The front half of a parcel robot's lower side wall closes the gap between base plate and top cover. Datum: the base plate's top, at mid-axle; x forward, y left, z up, in mm.

- Cover's edge at z = 58: a circle of 480 with flats at y = ±195, corners blended at 70. Its tongue, 2.8 long, lies 1.6 to 3 inside that outline, the base plate's edge 1.5 inside.
- Four 55 long posts, 7 across flats, carry the cover at (191.9, ±129.5), (68, 186.5) and (135.2, -183.1). They stand on brass sleeves, 6 across and 3 long, held in this part.
- Tyres of 80 turn about x = 0, z = 25, at y = ±164 to ±194, and move 4 up and down.
- A flush sensor pane, 43.7 wide at its top and 13.7 high, its sides leaning 3°, sits front centre just under the cover.
- Two film aerials are stuck inside.
- Dust, light knocks. Two-part moulds without slides.
- 1,500 a year.

The wall has to let radio through, take knocks and follow a curved outline 1,500 times a year, so I mould it in PC-ABS, 3 mm thick. It leans in 1° toward the base for release.

A 3 mm floor flange reaches 16 mm in from the cover's outline and lies on the base plate. It holds the four sleeves in 6 mm holes, so the posts' clamping force passes through brass and the plastic can't creep under it.

At the top, the inner half of the wall is cut away 3 mm deep. The cover's tongue drops in with 0.2 mm of play, and the 1.4 mm lip left outside hides the joint.

The wheel arch has a radius of 44 mm about a point 2 mm above the axle, which leaves the tyre at least 2 mm at full bump. Arch and sensor opening have edges that lean 3°, so the mould's halves can meet along them without a slide. The sensor opening is 44 x 14 mm and gives the pane 0.15 mm all round.

The part in CadQuery (millimetres):

```python
"""Front skirt. Z counts from the floor, 15 below the base plate's top."""

import math
import cadquery as cq


def polar(radius, degrees, centre=(0, 0)):
    return (centre[0] + radius * math.cos(math.radians(degrees)), centre[1] + radius * math.sin(math.radians(degrees)))


LENGTH, WIDTH, BLEND = 480, 390, 70
PAN_Z = 10
PAN_T = 5
PAN_TOP = PAN_Z + PAN_T
WALL, DRAFT, FLANGE = 3, 1, 16
SHUT_OFF = 3  # lean of the openings' edges, along which the moulds' halves meet
POST_L, POST_INSET = 55, 8.5
SLEEVE_D = 6  # brass sleeves in cover and skirts take the screws' force
SEAM = PAN_TOP + WALL + POST_L
TONGUE_H, TONGUE_PLAY = 3, 0.2
BLEND_Y = WIDTH / 2 - BLEND
BLEND_X = math.sqrt((LENGTH / 2 - BLEND) ** 2 - BLEND_Y ** 2)
POSTS = [polar(LENGTH / 2 - POST_INSET, 34),
         polar(LENGTH / 2 - POST_INSET, -34),
         (68, WIDTH / 2 - POST_INSET),
         polar(BLEND - POST_INSET, -71, (BLEND_X, -BLEND_Y))]
ARCH_R, ARCH_Z = 44, 42
EYE_W = 44
EYE_H = 14


def plan(inset, z):
    radius, side = LENGTH / 2 - inset, WIDTH / 2 - inset
    angle = math.degrees(math.atan2(BLEND_Y, BLEND_X))
    x, y = polar(radius, angle)
    mid_x, mid_y = polar(BLEND - inset, (90 + angle) / 2, (BLEND_X, BLEND_Y))
    return (
        cq.Workplane("XY", origin=(0, 0, z))
        .moveTo(-BLEND_X, side)
        .lineTo(BLEND_X, side)
        .threePointArc((mid_x, mid_y), (x, y))
        .threePointArc((radius, 0), (x, -y))
        .threePointArc((mid_x, -mid_y), (BLEND_X, -side))
        .lineTo(-BLEND_X, -side)
        .threePointArc((-mid_x, -mid_y), (-x, -y))
        .threePointArc((-radius, 0), (-x, y))
        .threePointArc((-mid_x, mid_y), (-BLEND_X, side))
        .close()
    )


def hull(inset, height):
    """The body's form from the seam down to a height, leaning in by the draft."""
    return plan(inset, SEAM).extrude(height - SEAM, taper=DRAFT)


def wheel_arches():
    x, z = polar(ARCH_R, SHUT_OFF, (0, ARCH_Z))
    foot = x + z * math.tan(math.radians(SHUT_OFF))
    return (
        cq.Workplane("XZ")
        .moveTo(x, z)
        .threePointArc((0, ARCH_Z + ARCH_R), (-x, z))
        .lineTo(-foot, 0)
        .lineTo(foot, 0)
        .close()
        .extrude(WIDTH, both=True)
    )


def sensor_opening():
    """An opening in the front wall, widest at the seam."""
    top = EYE_W / 2
    bottom = top - EYE_H * math.tan(math.radians(SHUT_OFF))
    return (
        cq.Workplane("YZ", origin=(LENGTH / 2 - FLANGE, 0, 0))
        .polyline([(bottom, SEAM - EYE_H), (top, SEAM), (-top, SEAM), (-bottom, SEAM - EYE_H)])
        .close()
        .extrude(LENGTH / 2)
        .edges("|X").edges("<Z").fillet(3)
    )


def skirt_room():
    """All that is hollow in a skirt: the room, the rebate for the tongue, the opening and the screw holes."""
    rebate = plan((WALL - TONGUE_PLAY) / 2, SEAM - TONGUE_H).extrude(TONGUE_H)
    floor_opening = plan(FLANGE, PAN_TOP).extrude(WALL)
    screw_holes = (
        cq.Workplane("XY", origin=(0, 0, PAN_TOP))
        .pushPoints(POSTS)
        .circle(SLEEVE_D / 2)
        .extrude(WALL)
    )
    return (
        hull(WALL, PAN_TOP + WALL)
        .faces("<Z").edges().fillet(0.9)
        .union(rebate)
        .union(floor_opening)
        .union(screw_holes)
        .union(sensor_opening())
    )


# the wheel arches part the front skirt from the rear
result = (
    hull(0, PAN_TOP)
    .cut(skirt_room())
    .cut(wheel_arches())
    .solids(">X")
)
```
